This frame gathers cell leads at a car battery module's terminal end and insulates their 400 V from the aluminium tube, 220 x 103 mm inside; 500,000 a year. In mm out from the cells' bodies, across from the centre line and up from the tube floor: eight groups of three leads, 45 x 0.4 and 8.7 apart, come 27.3 apart, centred 35.5 up; five bars 4 thick lie 11 out, with 4 mm holes at 0, ±54.6 and ±81.9, 9.5 and 61.5 up; a circuit board 114 wide and 1.6 thick, 13.4 out, and a socket pushed with 75 N are pegged at ±21, 81 up, the board also at ±29, 87.5 up; the end plate's liner, 18.5 out and 1.5 thick, has holes at ±103.5, 87.5 up, as has the 4 mm plate beyond it, recessed 1 mm for the pegs' heads. It holds the bodies 2 mm off the floor and stops resin, injected as a paste, 10 mm inside their ends; a cover locates on its top edge, which cables cross at ±40.5 mm.

Live copper lies a few millimetres from an earthed tube, so the frame is a tray of flame-retardant, glass-filled PBT. It is injection moulded, and its own pegs can be melted into rivet heads.

- **Insulation:** a 1.5 mm rim stands 3.5 mm beyond the bars' faces, and 1.2 mm ribs part neighbouring bars.
- **Leads:** three leads spread over 17.8 mm enter V-shaped guides 22 mm wide and leave through a 2 x 48 mm slot. Walls of 1.5 mm keep neighbouring groups apart.
- **Bars:** each sits on two pegs. The upper one is headed; the lower one only locates.
- **Socket:** its pegs pass through the board into two bosses, so the plug's 75 N doesn't rest on solder alone.
- **Shelf:** 2 mm thick and reaching 10 mm under the cells, it sets the resin's thickness and dams its end. A chamfer helps it slide under them. It ends 1.5 mm short of the tube's sides to clear the rounded corners, so a little paste can creep past there.
- **Top and ends:** a tongue locates the cover, two notches pass the cables, and two posts are staked through liner and end plate.

The model, in CadQuery:

```python
"""Front frame. Its board is clamped under the socket, whose pegs pass through both.

x counts outward from the end plate's outer face, 24 beyond the cells' bodies; z counts up from the tube's underside, 2.5 below its floor.
"""

import cadquery as cq

LENGTH, WIDTH, HEIGHT, CORNER = 590, 225, 108, 4
REACH = 21
SHELL_WALL, CUT_R = 2.5, 1
PLAY = 0.2
CASE_PLAY = 0.5
FACE = LENGTH / 2 - REACH
INNER_R = CORNER - SHELL_WALL
INNER_Y, ROOF = WIDTH / 2 - SHELL_WALL, HEIGHT - SHELL_WALL
SIDES = (-1, 1)
PLATE_WALL = 4
POSTS = [(side * 103.5, 90) for side in SIDES]
POST_D = 5.5
SERIES = 8
PARALLEL = 3
CELL_L = 510
CELL_T = 8.6
TAPE_T = 0.1
CELL_PITCH = CELL_T + TAPE_T
SEAL_L = 5
LEAD_Z = 38
FOAM_GAP = 1.3
RESIN_T, RESIN_END = 2, 240  # the frame's shelf carries the cells at this height and dams the resin
BODY_END, CELL_FOOT = CELL_L / 2 - SEAL_L, SHELL_WALL + RESIN_T
GROUP = PARALLEL * CELL_PITCH - TAPE_T + FOAM_GAP
GROUP_Y = [(g - (SERIES - 1) / 2) * GROUP for g in range(SERIES)]
FOAM_Y = [(g - SERIES / 2) * GROUP for g in range(SERIES + 1)]
BAR_T = 4
BAR_FACE = -9
BAR_GAP = 1
SLOT_H = 48
BAR_BACK = BAR_FACE - BAR_T
BAR_PEGS = (-26, 26)  # above and below the leads, midway between two bundles
FRONT_LINKS = [-2 * GROUP, 2 * GROUP]
LEG_Y = 3 * GROUP
DRAFT, SKIN, FRAME_WALL, WEB = 0.5, 1.5, 2, 1.2
PEG_D, PEG_HOLE, HEAD_D, HEAD_H = 3.8, 4, 5.6, 1  # heat-staked pegs
FRONT_RIBS = (-70.5, -22, 22, 70.5)
LEAD_SLOT, NOTCH_W, NOTCH_Z, TONGUE_W = 2 * BAR_GAP, 12, 99, 16
GUIDE_X, GUIDE_Z, FUNNEL, RAMP = BODY_END + CASE_PLAY - FACE, (-18, 0, 18), 10, 15  # ribs that guide the leads to their slots
COVER_Z = ROOF - SKIN - PLAY / 2
BEVEL = 1
INSULATOR_X, FRAME_X = -PLATE_WALL - SKIN, BAR_BACK - FRAME_WALL
FIT_Y, FIT_Z = (CASE_PLAY - INNER_Y, INNER_Y - CASE_PLAY), (SHELL_WALL + CASE_PLAY, ROOF - CASE_PLAY)
SOCKET_Z = 85.5
SOCKET_FLOOR = 2
SOCKET_PEGS = [(side * 21, SOCKET_Z - SOCKET_FLOOR) for side in SIDES]
BOARD_T, BOARD_Z = 1.6, (72, 95)
FRONT_BOARD_W = 114
BOARD_PEGS = [(y, 90) for y in (-29, 29)]
BOARD_X = BAR_FACE - BOARD_T
TAB_Z = 71
CABLE_Y = 40.5


def about(middle, size):
    return middle - size / 2, middle + size / 2


def block(along, u, v, r=0, draft=0):
    """The rectangle u by v, extruded from along[0] to along[1] and narrowing by the draft on its way."""
    length = along[1] - along[0]
    root = cq.Sketch().rect(u[1] - u[0], v[1] - v[0])
    if r:
        root = root.vertices().fillet(r)
    plane = cq.Plane(origin=(along[0], sum(u) / 2, sum(v) / 2), xDir=(0, 1, 0), normal=(length, 0, 0))
    return cq.Workplane(plane).placeSketch(root).extrude(abs(length), taper=draft)


def mouth(face, depth, u, v):
    """A lead-in of 45 degrees round the opening u by v, which runs out inside the opening."""
    u, v = (about(sum(span) / 2, span[1] - span[0] + 2 * depth) for span in (u, v))
    return block((face, face + depth + PLAY), u, v, 0, 45)


def cylinders(places, root, top, diameter):
    return cq.Workplane("YZ", origin=(root, 0, 0)).pushPoints(places).circle(diameter / 2).extrude(top - root)


def pegs(places, root, top):
    """Pegs along x through a piece whose face is at top."""
    return cylinders(places, root, top, PEG_D).union(cylinders(places, top, top + HEAD_H, HEAD_D))


def frame_hollow():
    """Open toward the cells: a funnel to each slot, and a core in each post."""
    hollow = (
        cq.Workplane("YZ", origin=(FRAME_X, 0, 0))
        .pushPoints(POSTS)
        .circle(POST_D / 2 - SKIN)
        .extrude(INSULATOR_X - FRAME_X - FRAME_WALL, taper=2 * DRAFT)
    )
    for y in GROUP_Y:
        hollow = hollow.union(mouth(GUIDE_X, FUNNEL, about(y, LEAD_SLOT), about(LEAD_Z, SLOT_H)))
    return hollow


def frame_base():
    """A tray with two posts, and behind it guides for the leads and a shelf for the cells."""
    top, shelf = COVER_Z - PLAY, (about(0, 2 * (INNER_Y - INNER_R)), (SHELL_WALL, CELL_FOOT))
    tray = block((FRAME_X, INSULATOR_X), FIT_Y, (FIT_Z[0], top), CUT_R + SKIN, DRAFT)
    tray = tray.cut(
        block((INSULATOR_X, BAR_BACK), (FIT_Y[0] + SKIN, FIT_Y[1] - SKIN), (FIT_Z[0] + SKIN, top - SKIN), CUT_R, DRAFT)
    )
    tray = tray.faces("|X").faces("<X[1]").edges().fillet(SKIN / 2)
    tray = tray.union(block((FRAME_X, BAR_BACK), about(0, TONGUE_W), (NOTCH_Z, FIT_Z[1]), 0, DRAFT))
    for z in GUIDE_Z:
        tray = tray.union(block((FRAME_X, GUIDE_X), FIT_Y, about(LEAD_Z + z, SKIN), 0, DRAFT))
    posts = (
        cq.Workplane("YZ", origin=(BAR_BACK, 0, 0))
        .pushPoints(POSTS)
        .circle(POST_D / 2)
        .extrude(INSULATOR_X - BAR_BACK, taper=DRAFT)
    )
    tray = tray.union(posts).cut(frame_hollow())
    for y in GROUP_Y:
        tray = tray.cut(block((BAR_BACK, FRAME_X), about(y, LEAD_SLOT), about(LEAD_Z, SLOT_H)))
    tray = tray.union(block((FRAME_X, RESIN_END - FACE), *shelf, 0, DRAFT))
    tray = tray.edges("<X").edges(">Z").chamfer(BEVEL)
    tray = tray.union(block((FRAME_X, BAR_BACK), *shelf, 0, RAMP))  # a ramp from the shelf's underside up to the tray's
    for y in FOAM_Y[1:-1]:  # walls between the leads of neighbouring groups
        tray = tray.union(block((FRAME_X, GUIDE_X), about(y, SKIN), (FIT_Z[0], NOTCH_Z), 0, DRAFT))
    for side in SIDES:
        tray = tray.cut(block((INSULATOR_X, FRAME_X), about(side * CABLE_Y, NOTCH_W), (NOTCH_Z, HEIGHT), CUT_R, DRAFT))
    return tray


def frame(bars, ribs, board_w):
    """Pegs hold the bars and locate the board; those on the posts hold the tray's rim against the liner and the end plate."""
    tray = frame_base()
    for y in ribs:
        tray = tray.union(block((BAR_BACK, INSULATOR_X), about(y, WEB), (FIT_Z[0] + 1, TAB_Z), 0, DRAFT))
    for z in (BOARD_Z[0] + 2, BOARD_Z[1] - 1):
        tray = tray.union(block((BAR_BACK, BOARD_X), about(0, board_w), about(z, WEB), 0, DRAFT))
    tray = tray.union(pegs(POSTS, INSULATOR_X, -HEAD_H))
    lower, upper = ([(y, LEAD_Z + z) for y in bars] for z in BAR_PEGS)
    tray = tray.union(cylinders(lower + BOARD_PEGS, BAR_BACK, BAR_FACE, PEG_D))  # a bar's lower peg only locates it
    return tray.union(pegs(upper, BAR_BACK, BAR_FACE))


tray = (
    frame([-LEG_Y, *FRONT_LINKS, 0, LEG_Y], FRONT_RIBS, FRONT_BOARD_W)
    .union(cylinders(SOCKET_PEGS, FRAME_X, BOARD_X, PEG_HOLE + 2 * WEB))
    .cut(cylinders(SOCKET_PEGS, FRAME_X, BOARD_X, PEG_HOLE))
)

result = tray
```
